Each rounded corner of a warehouse robot has an amber signal lamp, which people should notice from the front and from the side. Design its clear window.

Datum: the centre of the corner's curve.
- The lamp's pocket is a round-ended slot, 151 mm long across the corner and 20 mm high at a radius of 128 mm. It narrows inward by 0.6° a side.
- The pocket's floor is curved, at 112 mm radius. The robot's skin lies at 124.8 mm, and the window must stay behind it.
- On the floor lies an LED strip, 150 mm long along the curve (139 mm straight across) and 8 mm wide, up to 2.3 mm high. Its nine LEDs spread over 64° and should not show as single dots.
- The window closes the pocket against dust and splashes, and withstands knocks.
- 5 to 40 °C.
- 1,200 a year.

Nine small LEDs must look like one lit band, behind a window that will be knocked. Clear polycarbonate is tough enough, and at 1,200 a year a small injection mould pays.

The window follows the corner's curve between radii 112 and 118 mm, so its face lies 6.8 mm behind the skin, where a passing rack won't scrape it. It is 0.2 mm smaller than the pocket all round and has the same 0.6° taper, which serves as draft too.

The back is hollow. A rim 2.3 to 2.9 mm thick stands on the pocket's floor and is glued there; the face is 3 mm thick and clears the LEDs by 0.7 mm.

Twenty-three upright flutes, one every 3°, spread the light sideways. Each is 0.8 mm deep with a 3 mm radius, and leaves 2.2 mm of wall. They are that shallow for the mould's sake: even the outermost, 33° off the middle, keeps about 15° of draft in a straight pull.

But flutes alone can't make one band of nine separate LEDs. These are 5 mm wide and stand 16 mm apart; seen from straight ahead, the flutes, only 3.7 mm in front, widen each by about 1.3 mm a side, which leaves some 8 mm dark between one dot and the next. So the strip's designer is asked for an amber chip-on-board (COB) strip in its place, of the same length, width, voltage and power, at most 2.3 mm high, with its chips 2 to 3 mm apart under one diffusing coat. The coat glows as one line, and the window's hollow takes this strip with the same 0.7 mm to spare under the face.

CAD program (CadQuery, mm):

```python
"""Lamp lens."""

import cadquery as cq

CORNER = 128
LAMP_L = 151
LAMP_H = 20
LAMP_LED, LAMP_FACE = 112, 118  # radii about the corner's centre
LAMP_DRAFT = 0.6
LENS_PLAY = 0.2


def lamp_layer(r_in, r_out, grow, draft=LAMP_DRAFT):
    """A slot-shaped layer that follows the corner, grow larger all round than the lamp's pocket; x points out of its middle."""
    ring = (
        cq.Workplane("XY")
        .workplane(offset=-LAMP_H)
        .circle(r_out)
        .circle(r_in)
        .extrude(2 * LAMP_H)
        .rotate((0, 0, 0), (0, 0, 1), 180)  # keeps the seam out of the layer
    )
    return (
        cq.Workplane("ZY", origin=(CORNER, 0, 0))
        .slot2D(LAMP_L + 2 * grow, LAMP_H + 2 * grow, 90)
        .extrude(CORNER / 2, taper=draft)
        .intersect(ring)
    )


# flutes that spread the light
flutes = (
    cq.Workplane("XY")
    .workplane(offset=-LAMP_H / 2)
    .polarArray(LAMP_FACE + 2.2, -33, 66, 23)
    .circle(3)
    .extrude(LAMP_H)
)

result = (
    lamp_layer(LAMP_LED, LAMP_FACE, -LENS_PLAY)
    .cut(lamp_layer(LAMP_LED - 1, LAMP_FACE - 3, -3.4, -LAMP_DRAFT))
    .cut(flutes)
)
```
